A rack of 24 test tubes tilts on a shaker's tray, and this bracket holds it at both ends. Datum: the tray's top face, midway along the rack, y along it.

The tray is 330 mm long in y and has 4.5 mm holes on a 12 mm grid, one of them at the datum. The rack is 324.6 mm long over its ends, with a 15 mm friction washer, 1.2 mm thick, on each. Its section is 62 x 34 mm, centred on a pivot axis 48 mm up. A knob with an M5 shank enters each end from outside and squeezes the bracket against the washer to hold the tilt.

The tilt must end at 45° each way. For this the rear end of the rack has an arc slot, 3.4 mm wide, at 11.5 mm radius on the +x side. The loaded rack weighs about 1.3 kg and sees 13.7 m/s², so it pulls with 18 N. Everything is steamed at 121 °C. Build rate: 1,000 a year.

One folded U joins both pivots, so their spacing does not depend on how it is screwed down. It is 1.5 mm stainless 304, 40 mm wide, laser-cut, folded and polished, and it stands steam and ethanol.

It is 330 mm long outside and 327 mm inside, which is the rack plus its two washers. The knobs therefore clamp at once and need not bend the lugs far. If one lug took the whole 18 N at pivot height, its foot would see 18 × 48 / 15 = 58 MPa.

At 45° the rack's lower corner hangs (31 + 17) × 0.707 = 34 mm below the pivot, still 12 mm above the base. The lugs rise to 65 mm, so the friction washers bear on them all round. The pivot holes are 5.3 mm for the M5 shanks.

An M3 thread in the rear lug, 11.5 mm beside the pivot, takes a screw that runs in the arc slot and ends the tilt. Two 4.5 mm holes at y = ±132, eleven grid steps out, meet the tray's holes.

The model, in CadQuery:

```python
"""Rack bracket."""

import cadquery as cq

CLEAR = {3: 3.4, 4: 4.5, 5: 5.5, 6: 6.6}  # screw holes, ISO 273 medium
TABLE_W = 330
GRID = 12
BRACKET_W, BRACKET_H, BRACKET_T, BRACKET_R, PIVOT_H, PIVOT_HOLE = 40, 65, 1.5, 3, 48, 5.3
BRACKET_SCREWS = [(0, -11 * GRID), (0, 11 * GRID)]
SWING_R = 11.5


def channel(width, height, length, t):
    """A U along x that stands on z = 0, bent at an inside radius of one thickness."""
    outer = (
        cq.Workplane("XY")
        .box(length, width, height, centered=(True, True, False))
        .edges("|X and <Z")
        .fillet(2 * t)
    )
    inner = (
        cq.Workplane("XY", origin=(0, 0, t))
        .box(length, width - 2 * t, height - t, centered=(True, True, False))
        .edges("|X and <Z")
        .fillet(t)
    )
    return outer.cut(inner)


screw_holes = cq.Workplane("XY").pushPoints(BRACKET_SCREWS).circle(CLEAR[4] / 2).extrude(BRACKET_T)
pivot_holes = cq.Workplane("XZ", origin=(0, 0, PIVOT_H)).circle(PIVOT_HOLE / 2).extrude(TABLE_W, both=True)
swing_hole = cq.Workplane("XZ", origin=(SWING_R, TABLE_W / 2, PIVOT_H)).circle(1.5).extrude(BRACKET_T)

result = (
    channel(TABLE_W, BRACKET_H, BRACKET_W, BRACKET_T)
    .edges("|Y and >Z")
    .fillet(BRACKET_R)
    .cut(screw_holes)
    .cut(pivot_holes)
    .cut(swing_hole)
)
```
